Two small spring fingers hold back the flaps of a flip clock, and one bracket on top of the column must carry both. Taking the shaft axis, the column's mid-plane and the bracket's underside as datums, it is held by three M2.6 screws, 27 mm ahead on the middle and 9 mm ahead at 7.8 mm either side; the fingers sit on a face 22.5 mm ahead, 39.4 mm either side, each with an M2 screw 17.6 mm down and a tab, 1.6 mm wide, 4.3 mm above the screw that must keep it upright while it is set 0.8 mm up or down. The column's cap is 26 mm wide, the flaps pass 22.9 mm below the underside, people lift the 600 g clock by the bracket's ends, and 50,000 are made a year.

One piece of 0.8 mm DC01 steel does the job: a flat plate on the cap with an arm bent down on each side. A progressive die pierces, trims and bends it, and it is then painted black.

The arms begin 14.9 mm from the middle, 1.9 mm clear of the cap, and end 20.2 mm below the underside, 2.7 mm above the flaps. Each has one upright slot, 2.2 mm wide, that takes both the finger's screw and its tab. The finger can slide but turn no more than a few degrees, as the tab has 0.3 mm of play on each side.

Notches 2 mm wide relieve the inner ends of the bends, which have a 0.8 mm inside radius. They leave the plate about 16 mm wide there. Lifting puts 3 N on each end, 44.5 mm out, so the stress at the notch is 3 × 31.6 / 1.75 = about 54 MPa. Soft DC01 yields at 140 MPa or more.

CAD program (OpenSCAD, mm):

```openscad
/*
Bracket. z = 0 is its underside; y = 0 is where the bends start, 20.9 mm ahead of the shaft axis, and y runs forward.
BRACKET_SCREWS and FINGER_Y count y from the shaft axis to the rear.
*/

$fn = 96;
eps = 0.01;

CLEAR = 2.9;
BRACKET_T = 0.8;
BRACKET_R = 0.8;
BRACKET_SPAN = 89;
FLANGE_X = 14.9;
BRACKET_SCREWS = [[0, -27], [-7.8, -9], [7.8, -9]];
FINGER_X = 39.4;
FINGER_Y = -22.5;
BEND_Y = FINGER_Y + BRACKET_T + BRACKET_R;
TOP_PLATE = [[13, -18, 3], [BRACKET_SPAN / 2, -9, 2], [BRACKET_SPAN / 2, 0, 0]];  // y forward from the bend
NOSE = [[FLANGE_X, -1.5, 0.7], [FLANGE_X - 2, -1.5, 0.7], [FLANGE_X - 2, 3, 2], [7, 11, 6]];
ARM = [[BRACKET_SPAN / 2, 5, 6], [FINGER_X + 3, 19.4, 1.5], [FINGER_X - 3, 19.4, 1.5], [35, 8.5, 4], [FLANGE_X, 8.5, 3]];  // y down from the bend
SLOT_W = 2.2;
SLOT_ENDS = [12.4, 17.5];  // sets the finger 0.8 up or down

function mirrored(half) =
    concat(half, [for (i = [len(half) - 1 : -1 : 0]) [-half[i].x, half[i].y, half[i].z]]);

function xy(c) = [c.x, c.y];

function unit(v) = v / norm(v);

function arc(centre, r, start, sweep) =
    let (n = max(1, ceil($fn * abs(sweep) / 360)))
    [for (i = [0 : n]) let (a = start + sweep * i / n) centre + r * [cos(a), sin(a)]];

// The arc that rounds corner p between its neighbours.
function fillet(before, p, after, r) =
    let (
        u = unit(before - p),
        v = unit(after - p),
        half = acos(u * v) / 2,
        centre = p + unit(u + v) * r / sin(half),
        start = p + u * r / tan(half) - centre
    )
    arc(centre, r, atan2(start.y, start.x), -sign(cross(u, v)) * (180 - 2 * half));

// A flat shape from corners [x, y, radius].
module outline(corners) {
    n = len(corners);
    polygon([
        for (i = [0 : n - 1])
            let (p = xy(corners[i]), r = corners[i].z)
            each (r > 0
                ? fillet(xy(corners[(i + n - 1) % n]), p, xy(corners[(i + 1) % n]), r)
                : [p])
    ]);
}

module plate() {
    linear_extrude(BRACKET_T)
        difference() {
            outline(mirrored(concat(TOP_PLATE, [[FLANGE_X, 0, 0]], NOSE)));
            for (s = BRACKET_SCREWS)
                translate([s.x, BEND_Y - s.y])
                    circle(d = CLEAR);
        }
}

module arm() {
    translate([0, BRACKET_R, -BRACKET_R])
        rotate([-90, 0, 0])
            linear_extrude(BRACKET_T)
                difference() {
                    outline(concat([[FLANGE_X, 0, 0], [BRACKET_SPAN / 2, 0, 0]], ARM));
                    hull()
                        for (y = SLOT_ENDS)
                            translate([FINGER_X, y])
                                circle(d = SLOT_W);
                }
}

// Its ends run eps into the plate and the arm.
module bend() {
    outer = BRACKET_R + BRACKET_T;
    translate([FLANGE_X, 0, -BRACKET_R])
        rotate([90, 0, 90])
            linear_extrude(BRACKET_SPAN / 2 - FLANGE_X)
                polygon(concat(
                    [[outer, -eps]],
                    arc([0, 0], outer, 0, 90),
                    [[-eps, outer], [-eps, BRACKET_R]],
                    arc([0, 0], BRACKET_R, 90, -90),
                    [[BRACKET_R, -eps]]
                ));
}

module flange() {
    arm();
    bend();
}

union() {
    plate();
    flange();
    mirror([1, 0, 0]) flange();
}
```
